- Foot of a floor-standing pipe manipulator; passes the column's load to the floor. 60 a year.
- Datum: centre of the plate, with x and y along its edges.
- Above: a steel column, 219 outside and 10 thick, stands upright at the centre. Four upright gussets, 20 thick, run along the x and y axes from the column out to 397.
- Below: a concrete floor with M24 anchors at x ±360, y ±360. The floor is uneven, the column must stand plumb, and the gap is filled with grout once it does.
- Water that collects in the column must be able to run out.
- Load: 11 kN m of tilting from any direction, which turns with the arm, and 800 kg of weight. One anchor may be pulled with 10.8 kN.
- Indoors, dusty.

The plate has to spread 11 kN m to four given anchors and be levelled before grouting. It is 800 square, which leaves 40 mm outside the anchor centres and carries the gussets to their ends. Anchor holes are 26, for M24 with some play.

Four M20 threads at ±310 take levelling screws; the 40 mm thickness gives them two diameters of thread. Four holes of 210 at ±190 let the grout in and show that it has filled the gap. They stay 54 mm clear of the column. A 170 hole inside the column's 199 bore is the drain. Alone it would open only into the gap, which the grout closes, so a tube of 12 outside leads the water on. Before grouting, it is laid on the floor from this hole to beyond the grout's edge, on the side where the floor lies lowest, and beside the gusset rather than under it. A foam ring in the gap round the hole keeps the grout out; it is 15 wide, so that grout still lies under the column's wall. The levelling screws hold the plate at least 15 off the floor there, which clears the tube by 3.

The strip bent by an anchor's pull lies outside a grout hole, 105 wide: 10.8 kN × 170 mm over 105 × 40²/6 mm³ gives 66 MPa. Mild steel S235 is enough and welds easily. At this thickness the outline is flame cut; anchor holes and threads are drilled and tapped after the column is welded on.

The model, in FreeCAD:

```python
"""Base plate."""

import FreeCAD as App
import Part
from FreeCAD import Vector

BASE, BASE_T = 800, 40
ANCHOR_SPAN, ANCHOR_D, JACK_SPAN, GROUT_SPAN, GROUT_D, DRAIN_D = 720, 26, 620, 380, 210, 170


def square(span):
    return [(a * span / 2, b * span / 2) for a, b in ((1, 1), (-1, 1), (-1, -1), (1, -1))]


def holes(diameter, points):
    return [Part.makeCylinder(diameter / 2, BASE_T + 2, Vector(x, y, -1)) for x, y in points]


plate = Part.makeBox(BASE, BASE, BASE_T, Vector(-BASE / 2, -BASE / 2, 0))
corners = [e for e in plate.Edges if e.BoundBox.ZLength > BASE_T / 2]
plate = plate.makeFillet(20, corners)

cutters = holes(DRAIN_D, [(0, 0)])  # drains into a tube that is laid through the grout
cutters += holes(GROUT_D, square(GROUT_SPAN))
cutters += holes(ANCHOR_D, square(ANCHOR_SPAN))
cutters += holes(20, square(JACK_SPAN))  # M20 levelling screws

result = plate.cut(cutters)
Part.show(result)
```
